In a small air-driven swivel, one moving and one fixed wall divide a round chamber. Both need the same seal on all four sides, 1,000 pieces a year in total.

- Datum: chamber axis and mid-length.
- Chamber Ø46 × 27 long; shaft Ø16.
- Each wall has a groove 2.8 wide all round. Its floor outlines a rectangle of 11.2 radially by 23.2 along the axis, centred 15.5 from the axis.
- One end of the chamber has a 20° cone in its corner, 0.65 mm in radius. The wall is pushed in toward that end.
- Filtered air up to 6.5 bar from either side, 5 to 60 °C.
- Friction costs torque, so the rubbing line should be narrow.

Four separate strips would leak at the corners, so this is one closed frame, stretched into the groove. Nitrile suits the air and the temperatures, and 1,000 equal pieces a year justify a compression mould.

From groove floor to chamber or shaft there is 1.9 mm on every side. The frame is 2.3 mm high as moulded, so it is squeezed by 0.4 mm, or 17%, all round. It is 2.2 mm thick in a 2.8 mm groove, which gives the squeezed rubber somewhere to go.

Both outer edges are bevelled by 0.7 mm. This leaves a crest 0.8 mm wide as moulded. The squeeze of 0.4 mm flattens part of the 45° bevels too, so the rubbing line widens toward 0.8 + 2 × 0.4 = 1.6 mm. That is still narrower than the full 2.2 mm, and the same for pressure from either side.

One outer corner is cut at 20°. It leads the frame into the chamber and then fills the cone at the bottom.

The part in FreeCAD (millimetres):

```python
"""Vane seal. A closed frame, for vane and divider alike, drawn as moulded. Its bevelled corner leads it into the chamber."""

from math import radians, tan

import FreeCAD as App
import Part
from FreeCAD import Vector

RAMP = 20  # degrees, of each lead-in that a seal has to climb


def ramp_length(rise):
    return abs(rise) / tan(radians(RAMP))


CHAMBER_D, CHAMBER_L, HUB_D = 46, 27, 16
CHAMBER_FOOT = 0.65  # a cone, which the bevel on the seals' leading corner fills; a ramp at the mouth would let air past the vane
VANE_PLAY = 0.3
VANE_R, VANE_L = CHAMBER_D / 2 - VANE_PLAY, CHAMBER_L - 2 * VANE_PLAY
SEAL_GROOVE_H = 1.6
SEAL_T = 2.2
SEAL_SQUEEZE = 0.4
SEAL_LIP = 0.7
SEAL_CORE = (VANE_R - HUB_D / 2 - VANE_PLAY - 2 * SEAL_GROOVE_H, VANE_L - 2 * SEAL_GROOVE_H)  # what a frame seal is stretched round
SEAL_Y = -(CHAMBER_D + HUB_D) / 4


def rims(part):
    """The outer edges of the two end faces."""
    faces = sorted(part.Faces, key=lambda f: f.CenterOfMass.x)
    return faces[0].OuterWire.Edges + faces[-1].OuterWire.Edges


inner, outer, end = HUB_D / 2 - SEAL_SQUEEZE, CHAMBER_D / 2 + SEAL_SQUEEZE, CHAMBER_L / 2 + SEAL_SQUEEZE
bevel = CHAMBER_FOOT + SEAL_SQUEEZE * tan(radians(RAMP))

profile = [(-inner, -end), (-inner, end), (bevel - outer, end), (-outer, end - ramp_length(bevel)), (-outer, -end)]
points = [Vector(-SEAL_T / 2, y, z) for y, z in profile]
seal = Part.Face(Part.makePolygon(points + points[:1])).extrude(Vector(SEAL_T, 0, 0))

core_w, core_l = SEAL_CORE
core = Part.makeBox(SEAL_T + 2, core_w, core_l, Vector(-SEAL_T / 2 - 1, SEAL_Y - core_w / 2, -core_l / 2))
seal = seal.cut(core)
seal = seal.makeChamfer(SEAL_LIP, rims(seal))

result = seal
Part.show(result)
```
